The deck joins three parts of a hand-pushed sheet slitter: carriage, knife body and handle. Datum: the brake's bending edge, x forward, z up, y from mid-carriage, mm.

- The carriage's flat top rises rearward at 35° through (−32.1, 47.2). Two M5 screws come up through it there, at y ±22.
- The knife body is 20 thick. Its rear face is at x 28 and its top at z 66. Two M6 × 30 screws pass through it at z 58, y −36 and 34.
- The handle's feet, each with one M5 screw, sit at (−60.8, 78), on a face rising forward at 40°, and at (35.2, 75), on one falling forward at 8°.
- The user pushes with up to 200 N along y; the cut resists at (38, 0).
- Light to carry; 1,500 a year.

All the seats run straight along y, so one extruded section can hold them at their angles without machining. It is 6063-T6, cut 90 mm long, drilled, tapped and anodised.

The section is a closed hollow box, stiff against the twist between handle and knives. Its floor is 5 mm thick and lies on the carriage. The front wall is 9 mm thick, so the M6 screws have thread over its full depth. The cut's 200 N acts 58 mm below them; with 70 mm between the screws, each takes about 166 N up or down, and 100 N along the cut.

The roof follows the two slopes of the handle's feet. It runs forward over the knife body and rests on its top edge, which sets the body's height and squares it up during assembly.

CAD program (CadQuery, mm):

```python
"""Deck."""

from math import cos, radians, sin
import cadquery as cq

SLOPE_AT, SLOPE_ANGLE = (-25, 19), 35
TRACK = 35
CARRIAGE_TOP = 19
DECK_LONG = 90
DECK_WALL = 5
DECK_SCREWS = [(22, -22), (22, 22)]
CUT = 38
BODY_T = 20
BODY_Z = (-70, 66)
BODY_SCREWS, BODY_SCREW_Z, BODY_SHIFT = (-24, 46), 58, -12
DECK_LINE = [(-80, 62), (-50, 87), (56, 72)]
X = cq.Vector(1, 0, 0)
Y = cq.Vector(0, 1, 0)


def polar(r, angle, centre=(0, 0)):
    return centre[0] + r * cos(radians(angle)), centre[1] + r * sin(radians(angle))


def on_slope(up, out):
    """A point so far up the slope under the carriage, and so far out from it."""
    return polar(out, 90 - SLOPE_ANGLE, polar(up, 180 - SLOPE_ANGLE, SLOPE_AT))


def xz(point, y=0):
    return cq.Vector(point[0], y, point[1])


SLOPE_OUT = xz(polar(1, 90 - SLOPE_ANGLE))
DECK_FACES = [(xz(b) - xz(a)).normalized() for a, b in zip(DECK_LINE, DECK_LINE[1:])]
HAND_SEATS = [(xz(DECK_LINE[1]) + face * far, face.cross(Y)) for face, far in zip(DECK_FACES, (-14, 86))]
# at, along, d, depth
DECK_HOLES = [*[(xz(on_slope(u, CARRIAGE_TOP), y), SLOPE_OUT, 5, DECK_WALL + 3) for u, y in DECK_SCREWS],
              *[(cq.Vector(CUT - BODY_T / 2, y + BODY_SHIFT, BODY_SCREW_Z), X * -1, 6, 12) for y in BODY_SCREWS],
              *[(p, up * -1, 5, 11) for p, up in HAND_SEATS]]


def rounded(*corners):
    """A bar along Y through the corners (x, z) or (x, z, fillet radius)."""
    bar = (
        cq.Workplane("XZ", origin=(0, DECK_LONG / 2, 0))
        .polyline([c[:2] for c in corners])
        .close()
        .extrude(DECK_LONG)
    )
    for corner in corners:
        if len(corner) == 3:
            x, z, radius = corner
            bar = bar.edges(cq.selectors.NearestToPointSelector((x, 0, z))).fillet(radius)
    return bar


face, (tail, ridge, nose) = CUT - BODY_T / 2, DECK_LINE
outline = rounded((*tail, 2), (*ridge, 6), (*nose, 1), (nose[0], BODY_Z[1], 1), (face, BODY_Z[1]), (face, 50, 1), (6, 50, 10), (-1, 30, 3),
                  (*on_slope(2, CARRIAGE_TOP), 3), on_slope(TRACK + 9, CARRIAGE_TOP))
void = rounded((-68, 65.5, 2), (-48.5, 81.7, 3), (face - 9, 72.2, 3), (face - 9, 55, 3), (2.5, 55, 12), (-4.5, 35.5, 2),
               (*on_slope(3.5, CARRIAGE_TOP + DECK_WALL), 4), (*on_slope(TRACK + 10, CARRIAGE_TOP + DECK_WALL), 4))

piece = outline.cut(void)
for at, along, d, depth in DECK_HOLES:
    piece = piece.cut(cq.Workplane(obj=cq.Solid.makeCylinder(d / 2, depth, at, along)))

result = piece
```
